- Ends the upward travel of a sprung robot wheel by carrying a rubber buffer down to the right height.
- The datum is the underside of the upper block, with z up.
- Above: an aluminium block 12 mm thick with a 6.6 mm hole on the axis, open from the top.
- Below: a buffer 20 mm in diameter and 15 mm high, with an M6 stud 18 mm long. It must meet the wheel carrier after 10 mm of rise; the carrier's top rests at z = −96.5.
- Coil springs of 25 mm diameter stand 52 mm to each side of the axis.
- Load: 560 N in compression when the wheel bottoms.
- 400 a year.

The length follows from the stop height: 96.5 − 10 − 15 = 71.5 mm. The rest is a plain pillar, so I use bright round bar that only has to be faced, drilled and tapped. Free-cutting steel suits that work, and zinc keeps it from rusting.

Both ends get the same M6 thread, 20 mm deep, so the post can't be fitted the wrong way up. The lower one swallows the buffer's 18 mm stud; the upper one takes a screw through the block. The drillings are 25 mm deep and leave 21.5 mm of solid bar between them.

At 16 mm diameter there are 5 mm of wall round the thread and a broad seat for the buffer, well clear of the springs. The load is slight: 560 N on 173 mm² is about 3 MPa.

CAD program (CadQuery, mm):

```python
"""Bump post. The origin is the middle of its lower end, 71.5 below the upper block's underside; z is up."""

import cadquery as cq

groove_z = 319.5
floor_z, floor_t, top_t = 69, 6, 4
floor_top, top_z = floor_z + floor_t, groove_z - top_t
droop, bump = 14, 10  # the wheel's travel down and up from rest; the foot of a 1:12 ramp takes 13 of the droop
block_t = 12
carrier_h = 100
ring_t = 6
buffer_h = 15
bump_d = 16
foot_top = floor_top + block_t
carrier_z = foot_top + ring_t + droop
carrier_top = carrier_z + carrier_h
spring_block_z = top_z - block_t
bump_l = spring_block_z - carrier_top - bump - buffer_h

pillar_thread, pillar_drill = 20, 25
d = bump_d
length = bump_l

bar = cq.Workplane("XY").circle(d / 2).extrude(length).edges("%CIRCLE").chamfer(0.5)
for end in (">Z", "<Z"):
    bar = bar.faces(end).workplane(origin=(0, 0, 0)).hole(6, pillar_thread)
    bar = bar.faces(end).workplane(origin=(0, 0, 0)).hole(5, pillar_drill)

result = bar
```
